Background: at each end of a robot elbow's travel, a rib on the link runs into a buffer. Both buffers sit on one part on the arm housing. Heights are from the part's pad; its middle is 215 mm from the elbow axis.

Requirements:
- Carry two bought buffers, 50 mm across and 50 long, with M8 studs 10 mm long. They point opposite ways along the swing, with centres 36 mm high and free faces parallel and 208 mm apart.
- Take 75 kN from either side.
- Fit the aluminium housing's two M12 threads, 46 mm apart along the swing, and a 16 mm pin midway that stands 16 mm proud.
- Stay clear of the reducer's flange, which reaches 178 mm from the elbow axis, and of the link, which passes 67 mm above the pad.
- Yearly need: 1,000.

Parallel buffer faces allow a plain block, milled from C45 and painted. Its length follows from the buffers: 208 − 2 x 50 = 108 mm. It is 50 mm wide, like the buffers, and 62 mm high, so that it backs them up to their top edge at 61 mm. That leaves 5 mm under the passing link and 12 mm to the reducer's flange.

A hit of 75 kN at 36 mm height tips the block with 2.7 kN m. The far screw stands 77 mm from the tipping edge and sees 35 kN, which an M12 of high class carries. The screw heads are sunk to 27 mm above the pad, so ordinary short screws do.

The thrust goes into the pin: 75,000 / 201 = 373 MPa of shear even without friction, which a hardened pin stands. Its reamed hole is 17 mm deep, so the block sits on the pad and not on the pin.

The part in CadQuery (millimetres):

```python
"""Elbow stop."""

import math
import cadquery as cq

PITCH = {3: 0.5, 4: 0.7, 5: 0.8, 6: 1, 8: 1.25, 10: 1, 12: 1.75, 14: 1, 16: 2, 20: 1.5}  # M10, M14 and M20 are the fine threads of plugs, gauges and sockets
TAP_DRILL = {3: 2.5, 4: 3.3, 5: 4.2, 6: 5, 8: 6.8, 10: 9, 12: 10.2, 16: 14, 20: 18.5}
CLEARANCE = {3: 3.4, 4: 4.5, 5: 5.5, 6: 6.6, 8: 9, 10: 11, 12: 13.5, 16: 17.5, 20: 22}
DRILL_POINT = 140

SHEAR_PIN = (16, 40)
ARM_BUFFER_M = 8
ELBOW_STOP = (50, 108, 62)
ELBOW_STOP_PITCH = 46
ELBOW_BUFFER_Z = 36


def cutter(plane, d, depth, core, deep):
    """A bore along the plane's y axis, with its pilot hole and drill point."""
    tip = deep + core / 2 / math.tan(math.radians(DRILL_POINT / 2))
    return (
        plane
        .polyline([(0, 0), (d / 2, 0), (d / 2, depth), (core / 2, depth), (core / 2, deep), (0, tip)])
        .close()
        .revolve(360, (0, 0, 0), (0, 1, 0))
    )


pin_depth = SHEAR_PIN[1] / 2 - 3
pin = cutter(cq.Workplane("XZ"), SHEAR_PIN[0], pin_depth, SHEAR_PIN[0] - 0.5, pin_depth + 1)
lower = cutter(
    cq.Workplane("XY", origin=(0, -ELBOW_STOP[1] / 2, ELBOW_BUFFER_Z)),
    ARM_BUFFER_M, 12, TAP_DRILL[ARM_BUFFER_M], 12 + 3 * PITCH[ARM_BUFFER_M],
)
upper = lower.mirror("XZ")

stop = (
    cq.Workplane("XY")
    .box(*ELBOW_STOP, centered=(True, True, False))
    .edges("|Z").fillet(5)
    .faces(">Z").workplane(origin=(0, 0, 0))
    .pushPoints([(0, ELBOW_STOP_PITCH / 2), (0, -ELBOW_STOP_PITCH / 2)])
    .cboreHole(CLEARANCE[12], 20, ELBOW_STOP[2] - 27)
    .cut(pin)
    .cut(upper)
    .cut(lower)
)

result = stop
```
